On a robot's sprung drive unit, this part takes the force of the suspension spring into the swing arm; all places here are from the axis of the spring's upright 10 mm guide rod. The arm is a 6 mm upright steel plate, 12 to 18 mm outboard, with a slot 6.2 high that is open to the rear and runs from 24 to 14 mm ahead of the rod; the gearhead ends 28 mm ahead, and the drive wheel turns from 23 mm outboard. A 22 mm spring of 2.2 mm wire presses down with 51 N, or 70 N at the top of the swing, a 16 mm buffer and an 18 mm washer on the rod stop the swing of 3.6 degrees each way about a pivot 198 mm ahead and 8 mm below the slot's middle, and a cross-beam 25 wide, held by M6 screws 22 and 39 mm inboard, adds 76 N that acts at the robot's middle, 157 mm inboard. Yearly need: 300, left and right.

This is a shelf that slides into the arm's slot and is welded there, so I cut it from 6 mm S235, which welds well and fits the slot. It measures 67 x 42 and reaches 47 mm inboard, far enough for both M6 threads of the cross-beam. Outboard it stands 2 mm through the arm, which gives the weld a corner. That leaves 3 mm to the turning wheel, so the bead mustn't stand out past the shelf's end.

The rod passes a 13 mm hole. Over the full swing the shelf shifts about 0.9 mm along the robot and tilts a little, so 1.5 mm of play all round is enough. The spring's coil, 17.6 mm inside, still stands fully on the plate. The threads go right through, and turned over the same piece serves the other side.

The weak place is the joint. The arm grips only 10 mm of the shelf's length, and the beam and spring bring about 14 N m there. A bare 10 x 6 section would see some 230 N/mm², which is about its yield. The weld must run all round, and I'd load-test this joint first.

The model, in FreeCAD:

```python
"""Spring seat. From the guide rod's axis, with x pointing outward."""

import FreeCAD as App
import Part
from FreeCAD import Vector

SWING_T = 6
SWING_W = 88
SEAT_X = (110, 177)
SEAT_L = 42
SEAT_HOLE = 13
BEAM_SCREWS = (118, 135)
ROD_X = 157
ROD_Y = 68


def drilled(*patterns):
    """Round holes as cylinders. A pattern is a diameter and its points."""
    return [
        Part.makeCylinder(d / 2, SWING_T, Vector(x, y, 0))
        for d, points in patterns
        for x, y in points
    ]


inner, outer = SEAT_X
seat = Part.makeBox(outer - inner, SEAT_L, SWING_T, Vector(inner - ROD_X, SWING_W / 2 - ROD_Y, 0))
seat = seat.makeFillet(4, [e for e in seat.Edges if e.BoundBox.ZLength > SWING_T / 2])
seat = seat.cut(Part.makeCylinder(SEAT_HOLE / 2, SWING_T))
seat = seat.cut(drilled((6, [(x - ROD_X, 0) for x in BEAM_SCREWS])))  # tapped

result = seat
Part.show(result)
```
